Behind the seat column of a therapy machine, a low welded box stiffens the foot of an upright that supports the patient's lower back. This is the box's right wall. From its lower front corner, the upright's front face stands 166 mm back, and the box's folded top and side come down to a seam 127 mm up. A 12 mm foot plate lies inside along the bottom. Its four M10 screws stand upright, 58 and 144 mm from the front, and go in last, with washers and a key, once the box is welded. The opening this needs is closed by a thin removable lid. Up to 1,000 N pushes the upright backward, well above the box. 120 a year.

The screws can only be reached through this wall, yet it should still tie the box together. So it is a 3 mm S355 plate, 166 × 127 mm, laser-cut and welded along its top, rear and bottom edges, with a window instead of an open side. Its front edge stays free beside the column.

The window is 110 × 84 mm, which lets in a hand with a short key. It starts 23 mm above the bottom edge and ends 20 mm below the seam, so a closed frame of steel remains around it. Its corners have 12 mm radii to keep stress down where that frame bends. A fitter's hand goes through, and edges left sharp by the laser could cut it, so on both faces they are broken by 0.3 mm before the plate is painted.

The lid's two M4 threads are tapped straight into the plate, 8 mm above and below the window. Three millimetres gives four turns at 0.7 mm pitch, enough for a cover that carries nothing.

The model, in CadQuery:

```python
"""Low box side, seen from inside the box: x runs to the back, y up, and z from the outer face inward.
The lower front corner lies at x = -6.3, y = 57.
"""

import math
import cadquery as cq

SIDES = (-1, 1)  # below and above the window


def leg(hypotenuse, other): return math.sqrt(hypotenuse ** 2 - other ** 2)


DECK_TOP = 57
COLUMN_X = -91
COLUMN_D = 200
UPRIGHT_X = 160
UPRIGHT_SET = 1.5
BOX_W, BOX_TOP, BOX_T = 124, 214, 3
HATCH_AT = (83, 122)
HATCH_WINDOW = (110, 84)
HATCH_LAP = 16
EDGE_BREAK = 0.3  # on the window's edges, which a hand meets

BOX_FRONT, BOX_SEAM = COLUMN_X + leg(COLUMN_D / 2 + UPRIGHT_SET, BOX_W / 2 - 2 * BOX_T), BOX_TOP - 30
HATCH_SCREWS = [(HATCH_AT[0], HATCH_AT[1] + s * (HATCH_WINDOW[1] + HATCH_LAP) / 2) for s in SIDES]

window = (
    cq.Workplane("XY", origin=(*HATCH_AT, 0))
    .rect(*HATCH_WINDOW)
    .extrude(BOX_T)
    .edges("|Z")
    .fillet(12)
)

wall = (
    cq.Workplane("XY", origin=(BOX_FRONT, DECK_TOP, 0))
    .box(UPRIGHT_X - BOX_FRONT, BOX_SEAM - DECK_TOP, BOX_T, centered=False)
    .cut(window)
    .faces("|Z")
    .edges(cq.selectors.BoxSelector(
        (BOX_FRONT + 1, DECK_TOP + 1, -1),
        (UPRIGHT_X - 1, BOX_SEAM - 1, BOX_T + 1),
    ))
    .chamfer(EDGE_BREAK)
    .faces(">Z")
    .workplane(origin=(0, 0, 0))
    .pushPoints(HATCH_SCREWS)
    .hole(4)
)

result = wall
```
